The palm of a robot's left hand carries five separately driven digits and hangs on the wrist, which bends 30° each way with up to 1.5 N m; it holds 0.2 kg and lies in a soft glove, 71.5 wide and 21 thick inside at 68 below the wrist's axis. From the wrist axis, with x toward the thumb, y to the back of the hand and z up the arm, the servo's disc faces out at x = 14.5 with four M2 threads on a circle of 12, and a shoulder screw of 4 supports the other side at x = -14.5. Four finger roots, each 8.5 wide, hinge 88 below the axis at x = ±9 and ±27 on one 1.5 mm rod, with a 1.2 mm rod beside it for their links, and the thumb hinges at (35, -10, -52); each digit has a servo of 20 × 8 × 13, and 100 palms are made a year.

Five pockets in a plate 11 thick, the thumb's at its own angle, would take many set-ups to mill, so this is PA12 printed from nylon powder. The pivots are drilled in a jig afterwards: the steel pins need a press fit that a printed hole can't give.

Two cheeks form the wrist's fork. The driven one is 3 thick and takes the disc's screws; the other is 2 and turns on the shoulder screw.

The servos lie flat in the palm, each to one side of its finger's link. Those of the middle and ring fingers share the strip between them, so the ring's sits behind the other and has a longer link. Each pocket takes its servo's torque.

Only the index, little and thumb knuckles are printed here. A drill can't reach the inner two between their neighbours, so a notch 32.4 wide takes them as a separate block. The two long rods then line up all four knuckles. Each has a slot of 9 for its finger's root, 0.25 clear on each side.

The model, in build123d:

```python
"""Left palm."""

import math
from functools import cache
from build123d import *

ADD = Mode.ADD
CUT = Mode.SUBTRACT
LEFT = (1, 0, 0)
RIGHT = (-1, 0, 0)
BACK = (0, 1, 0)
UP = (0, 0, 1)
DOWN = (0, 0, -1)
ALONG = {"x": LEFT, "y": BACK, "z": UP}
CLEAR = {2: 2.4, 2.5: 2.9, 3: 3.4, 4: 4.5, 5: 5.5, 6: 6.6, 8: 9}
RUN = 0.03
MINI_SERVO = (34, 26)
HORN_T = 3
HORN_PCD = 12
SLIM_L, SLIM_W, SLIM_TOP, SLIM_BOTTOM = 20, 8, -2.9, -15.9  # heights from the plane of its link
WRIST_OUT = 14.5
WRIST_FORK_R = 9
KNUCKLE_Z = -88
FINGER_PITCH = 18
KNUCKLE_W = 14
LONG_BONE = 40
SHORT_BONE = 30
MIDDLE_BONE = 24
BONE_R = 6.3
LEVER_R = 3.6
LEVER_ANGLE = 137
LANE = 0.7
KNUCKLE_FORK = 4.25
FORK_PLAY = 0.25
HINGE_SEAT = 1.45
LINK_SEAT = 1.15
THUMB_AT, THUMB_WAY, THUMB_AXIS = (35, -10, -52), (0.25, -0.1, -0.96), (-0.83, 0.5, -0.27)
HERE = Location()


def spot(x, y, z, way=UP, across=None):
    """A place whose z axis points along way."""
    return Plane((x, y, z), across or (BACK if abs(way[0]) > 0.9 else LEFT), way).location


def lift(z):
    return Pos(0, 0, z)


FLIP = Rot(180, 0, 0)


def circle_of(place, pcd, count, start=0):
    return [place * Rot(0, 0, start + 360 * k / count) * Pos(pcd / 2, 0, 0) for k in range(count)]


def polar(r, angle):
    return r * math.cos(math.radians(angle)), r * math.sin(math.radians(angle))


def each(places):
    return places if isinstance(places, list) else [places]


def block(x0, x1, y0, y1, z0, z1, mode=ADD, at=HERE):
    with Locations(*(p * Pos((x0 + x1) / 2, (y0 + y1) / 2, (z0 + z1) / 2) for p in each(at))):
        Box(abs(x1 - x0), abs(y1 - y0), abs(z1 - z0), mode=mode)


def boss(d, z0, z1, at=HERE, mode=ADD):
    with Locations(*(p * lift((z0 + z1) / 2) for p in each(at))):
        Cylinder(d / 2, abs(z1 - z0), mode=mode)


def bore(d, z0, z1, at=HERE):
    boss(d, z0, z1, at, CUT)


def plane_of(axis, level):
    """The sketch plane across an axis: (y, z), (x, z) or (x, y)."""
    return {"x": Plane.YZ.offset(level), "y": Plane.XZ.offset(-level), "z": Plane.XY.offset(level)}[axis]


def pad(axis, a, b, outline, mode=ADD, r=0):
    """An outline, with corners of radius r, extruded from a to b."""
    with BuildSketch(plane_of(axis, a)) as sketch:
        area = sum(p[0] * q[1] - p[1] * q[0] for p, q in zip(outline, outline[1:] + outline[:1]))
        Polygon(*(outline if area > 0 else outline[::-1]), align=None)
        if r:
            fillet(sketch.vertices(), r)
    extrude(sketch.sketch, b - a, dir=ALONG[axis], mode=mode)


def lug(axis, a, b, centre, r, corners, mode=ADD):
    """A round end, and its tangents to a row of corners that runs anticlockwise, extruded from a to b."""
    touch = []
    for (u, v), turn in ((corners[0], -1), (corners[-1], 1)):
        du, dv = u - centre[0], v - centre[1]
        angle = math.atan2(dv, du) + turn * math.acos(r / math.hypot(du, dv))
        touch.append((centre[0] + r * math.cos(angle), centre[1] + r * math.sin(angle)))
    with BuildSketch(plane_of(axis, a)) as sketch:
        with BuildLine():
            sides = Polyline(touch[0], *corners, touch[1])
            TangentArc(touch[1], touch[0], tangent=sides % 1)
        make_face()
    extrude(sketch.sketch, b - a, dir=ALONG[axis], mode=mode)


WRIST_FACE = spot(WRIST_OUT, 0, 0, LEFT, UP)
WRIST_IDLER = WRIST_FACE * lift(-HORN_T - MINI_SERVO[1]) * FLIP


def horn_screws(face, grip):
    return circle_of(face * lift(grip), HORN_PCD, 4, 45)


ANCHOR = Pos(*polar(LEVER_R, LEVER_ANGLE))
LINKS = {bone: math.hypot(bone, 2 * ANCHOR.position.Y) for bone in (LONG_BONE, SHORT_BONE, MIDDLE_BONE)}
KNUCKLE_BACK, INNER_KNUCKLES = LINKS[MIDDLE_BONE] - SLIM_L + 3.9, (FINGER_PITCH + KNUCKLE_W) / 2
THUMB = Plane(THUMB_AT, THUMB_WAY, Vector(THUMB_WAY).cross(Vector(THUMB_AXIS)).cross(Vector(THUMB_WAY))).location


def knuckle(k):
    return spot(FINGER_PITCH * (1.5 - k), 0, KNUCKLE_Z, RIGHT, DOWN)


DIGITS = {
    "middle": (knuckle(1), (LONG_BONE, MIDDLE_BONE), MIDDLE_BONE, 1, 1),
    "ring": (knuckle(2), (LONG_BONE, MIDDLE_BONE), LONG_BONE, -1, -1),
    "index": (knuckle(0), (LONG_BONE, MIDDLE_BONE), MIDDLE_BONE, 1, 1),
    "little": (knuckle(3), (SHORT_BONE, MIDDLE_BONE), MIDDLE_BONE, -1, 1),
    "thumb": (THUMB, (LONG_BONE,), MIDDLE_BONE, 1, 1),
}


def outer_fork(at, half, reach):
    """The slot for the next bone, with the seats of its hinge pin and of its link's anchor pin."""
    block(-5.8, 8, -8, 8, -half - FORK_PLAY, half + FORK_PLAY, CUT, at)
    bore(HINGE_SEAT, -reach, reach, at)
    bore(LINK_SEAT, -reach, reach, at * ANCHOR)


@cache
def knuckle_lug():
    with BuildPart() as bar:
        lug("z", -KNUCKLE_W / 2, KNUCKLE_W / 2, (0, 0), BONE_R, [(-KNUCKLE_BACK, BONE_R - 0.5), (-KNUCKLE_BACK, 0.5 - BONE_R)])
        chamfer([e for e in bar.edges().filter_by(Plane.XY) if e.center().X > 1 - KNUCKLE_BACK], 1.2)
    return bar.part


@cache
def make_left_palm():
    idler = WRIST_IDLER.position.X - 0.25
    with BuildPart() as palm:
        pad("y", -4, 7, [(18, -13), (27, -32), (33, -58), (33, KNUCKLE_Z + 6), (-33, KNUCKLE_Z + 6), (-31, -52), (-27, -32), (-18, -13)])
        for x0, x1 in ((WRIST_OUT, WRIST_OUT + 3), (idler - 2, idler)):  # the wrist fork
            lug("x", x0, x1, (0, 0), WRIST_FORK_R, [(-7, -19), (7, -19)])
        block(idler - 2, WRIST_OUT + 3, -7, 7, -21, -13)
        block(idler, WRIST_OUT, -9, 9, -15.5, 0, CUT)
        block(-30, -5.8, -7, 2, -4, 17.5, at=THUMB)
        block(-INNER_KNUCKLES - 0.2, INNER_KNUCKLES + 0.2, -4, 7, KNUCKLE_Z, KNUCKLE_Z + KNUCKLE_BACK, CUT)
        add([at * knuckle_lug() for at in (knuckle(0), knuckle(3), THUMB)])
        for digit, (at, _, push, side, way) in DIGITS.items():
            x = -LINKS[push]
            outer_fork(at, KNUCKLE_FORK, KNUCKLE_W / 2 + 1)
            block(x - way * 4.1, x + way * (SLIM_L - 3.9), -SLIM_W / 2, 30, -side * (SLIM_TOP + 0.1), -side * (SLIM_BOTTOM - 0.1), CUT, at)
            block(x - 5.5, x + 5.5, -5.8, 30, -side * 2.2, side * 2.9, CUT, at)
            block(x, 0, -5.6, 30, -LANE, LANE, CUT, at)
        bore(CLEAR[2], -4, 1, horn_screws(WRIST_FACE, 3))
        bore(ROD_EYE, 0, 5, WRIST_IDLER)
    return palm.part


ROD_EYE = 4 + RUN

result = make_left_palm()
```
